The axle of an undriven rail wheel under an outdoor wash gantry.

- It turns with its wheel between two bearing units, which are bolted inside a steel channel. The channel's walls are 180 mm apart, inside to inside, and the axle must not touch them.
- The bearings have a 30 mm bore and grip the axle with grub screws. Their ball rows lie 72 mm to each side of the middle.
- The wheel sits in the middle. Its hub is 94 mm long, with a 30 mm bore and a keyway for an 8 mm key to DIN 6885.
- Loose shims fill the gaps between the hub and the bearings.
- Load on the wheel: 5 kN rolling, 9 kN standing in a storm.
- Wet, salty surroundings.
- Fitters change wheels on site with hand tools.
- Yearly need: 300.

The shims already locate the wheel, so the axle needs no shoulders. It is a bar of one diameter with two shallow grooves, so the hub and both bearings slide on from its ends. The walls leave it no room to be drawn out sideways: to change a wheel, fitters unbolt both bearings and take the whole set out of the channel.

The bearings must slide off again too. Their grub screws raise burrs on the bar, and the fit leaves only 0.02 mm, so on a plain bar the bearings would jam. A groove under each bearing's grub screws, 8 mm wide and 0.5 mm deep, turned 54 mm to each side of the middle, keeps the burrs below the surface that the bearings slide on.

I turn it from C45 to 29.96 mm and plate it with 0.01 mm of zinc, which brings it to 29.98 mm for a sliding fit. At 176 mm long it stays 2 mm off each wall. A closed keyway in the middle, 50 mm long and 4 mm deep, holds the key captive under the hub.

In the storm each bearing carries 4.5 kN, so the middle sees 4.5 kN × 72 mm = 324 N m. The section with the keyway has a modulus of about 2,290 mm³, which gives 141 MPa. Rolling at 5 kN gives 79 MPa. The grooves leave 28.98 mm of steel, but their inner edges are only 22 mm from the ball rows: they see 41 MPa in the storm and 23 MPa rolling, so the keyway remains the weakest place. The storm finds the wheel standing, and 141 MPa is well below the yield of C45. Rolling bends the axle to and fro at every turn, so there fatigue sets the limit: about 280 MPa for polished C45, times 0.85 for the turned surface and 0.9 for the size, halved for the keyway's ends, leaves 107 MPa. The 79 MPa stay below that as long as the zinc keeps the salt off the steel. But 0.01 mm of zinc lasts only a few years in salt, and once the steel rusts, the 107 MPa no longer hold. So the zinc alone is not enough: fitters must pack the hub's bore and the keyway with waterproof grease whenever they put a set together, and fit a new axle if they find rust there.

The model, in build123d:

```python
"""Idle axle."""

from build123d import *

X = Vector(1, 0, 0)
Z = Vector(0, 0, 1)
BOGIE_W = 190
BOGIE_T = 5
AXLE_HALF = BOGIE_W / 2 - BOGIE_T - 2
BORE = 30
FIT = 0.02
KEY_W = 8
KEY_H = 7
KEY_DEEP = 4
KEY_LONG = 50
GRUB_AT = 54  # the bearings' grub screws, to each side of the middle
GROOVE_W = 8
GROOVE_DEEP = 0.5  # keeps the screws' burrs below the surface, so that the bearings slide off


def outline(points, corner=0):
    """A polygon with rounded corners."""
    with BuildSketch() as shape:
        Polygon(*points, align=None)
        if corner:
            fillet(shape.vertices(), corner)
    return shape.sketch


def stepped(start, steps, bore=0, edge=0.5):
    """Half the section of a turned piece along z: steps are (diameter, where it ends); both ends have a lead-in."""
    points, z = [], start
    for d, end in steps:
        points += [(d / 2, z), (d / 2, end)]
        z = end
    (r0, _), (r1, _) = points[0], points[-1]
    points = [(r0 - edge, start), (r0, start + edge), *points[1:-1], (r1, z - edge), (r1 - edge, z)]
    inside = [(bore / 2 + edge, z), (bore / 2, z - edge), (bore / 2, start + edge), (bore / 2 + edge, start)] if bore else [(0, z), (0, start)]
    return Plane.XZ * outline(points + inside)


def keyway(d, middle, length=KEY_LONG):
    """A closed keyway in the +x side of a shaft."""
    with BuildSketch(Plane(origin=(d / 2 - KEY_DEEP, 0, middle), x_dir=Z, z_dir=X)) as slot:
        SlotOverall(length, KEY_W)
    extrude(slot.sketch, KEY_H, dir=X, mode=Mode.SUBTRACT)


bar, groove = BORE - FIT, BORE - FIT - 2 * GROOVE_DEEP
near, far = GRUB_AT - GROOVE_W / 2, GRUB_AT + GROOVE_W / 2

with BuildPart() as axle:
    revolve(stepped(-AXLE_HALF, [(bar, -far), (groove, -near), (bar, near), (groove, far), (bar, AXLE_HALF)], edge=1))
    keyway(BORE, 0)

result = axle.part
```
